Each mower has two caster wheels, so 60,000 of these are needed a year. The part closes the recess in a wheel's side where the axle ends, and keeps grass and grit off the bush and clip inside.

Datum: the floor of the recess.

1. The recess is 7 mm deep, 25.8 mm across at the floor and 26.0 mm at the mouth, with a 0.5 mm rounded edge. It is hard plastic.
2. The axle stands still while the wheel turns at up to 73 rpm. Its end is 5 mm above the floor, and a clip on it is 14 mm across. Neither may be touched.
3. Nothing may stand out from the wheel's face, where grass would catch.
4. It goes in by hand and comes out again for service, with no separate fastener.
5. Wet grass, mud, sun, 0 to 50 °C.

A hard cap would need hooks to stay in a plain recess. A soft one holds by its own squeeze, so I mould it in TPE as a shallow cup.

It is 26.3 mm across near the top, about 0.15 mm over the recess on the radius. The side wall reaches the full 7 mm down to the floor, which gives friction along most of its depth and keeps the cap from tipping. The bottom edge is bevelled to start it by hand.

The top is 1.5 mm thick and lies flush with the wheel's face. Its underside is 5.5 mm above the floor, 0.5 mm clear of the still axle. Inside, the cup is at least 22.5 mm across, so the 14 mm clip has ample room.

The model, in build123d:

```python
"""Caster cap. A soft cap over the axle's end, flush with the wheel's face.

z runs outward along the axle from the wheel's middle plane; the floor of the recess is at z = 17.
"""

import math
from build123d import *

CASTER_HALF = 24
CASTER_HUB = 17
CASTER_RECESS = 13


def inset_polygon(corners, inset):
    """Corners (u, v, radius) of a polygon, moved inward; outer radii shrink and inner ones grow."""
    points = [Vector(c[0], c[1]) for c in corners]
    turn = math.copysign(1, sum(a.cross(b).Z for a, b in zip(points, points[1:] + points[:1])))
    moved = []
    for a, b, c, corner in zip(points[-1:] + points[:-1], points, points[1:] + points[:1], corners):
        into, out = (b - a).normalized(), (c - b).normalized()
        n1, n2 = Vector(-into.Y, into.X) * turn, Vector(-out.Y, out.X) * turn
        spot = b + (n1 + n2) * (inset / (1 + n1.dot(n2)))
        radius = corner[2] if len(corner) > 2 else 0
        moved.append((spot.X, spot.Y, radius and max(radius - math.copysign(1, into.cross(out).Z * turn) * inset, 0.3)))
    return moved


def lines_and_arcs(corners, inset=0.0, on=Plane.XY):
    """The edges of a closed polygon through corners (u, v, radius), in order."""
    corners = inset_polygon(corners, inset)
    points, ends = [Vector(c[0], c[1]) for c in corners], []
    for a, b, c, corner in zip(points[-1:] + points[:-1], points, points[1:] + points[:1], corners):
        back, ahead = (a - b).normalized(), (c - b).normalized()
        half = math.radians(back.get_angle(ahead)) / 2
        reach = corner[2] / math.tan(half)
        ends.append((b + back * reach, b + (back + ahead).normalized() * (corner[2] / math.sin(half) - corner[2]), b + ahead * reach) if corner[2] else (b, b, b))
    edges = []
    for arc, following in zip(ends, ends[1:] + ends[:1]):
        if (arc[0] - arc[2]).length > 1e-6:
            edges.append(Edge.make_three_point_arc(*map(on.from_local_coords, arc)))
        edges.append(Edge.make_line(on.from_local_coords(arc[2]), on.from_local_coords(following[0])))
    return edges


def outline(corners, inset=0.0, on=Plane.XY):
    return Wire(lines_and_arcs(corners, inset, on))


def spun(profile, at=(0, 0)):
    """A profile (radius, z, corner radius) revolved about an upright axis."""
    return Solid.revolve(Face(outline(profile, on=Plane.XZ)), 360, Axis.Z).moved(Location((at[0], at[1], 0)))


r, top = CASTER_RECESS + 0.15, CASTER_HALF
with BuildPart() as cap:
    add(spun([(0, top), (r - 0.4, top), (r, top - 0.6), (r - 0.12, CASTER_HUB + 0.8), (r - 0.6, CASTER_HUB), (r - 1.7, CASTER_HUB), (r - 1.9, top - 1.5), (0, top - 1.5)]))

result = cap.part
```
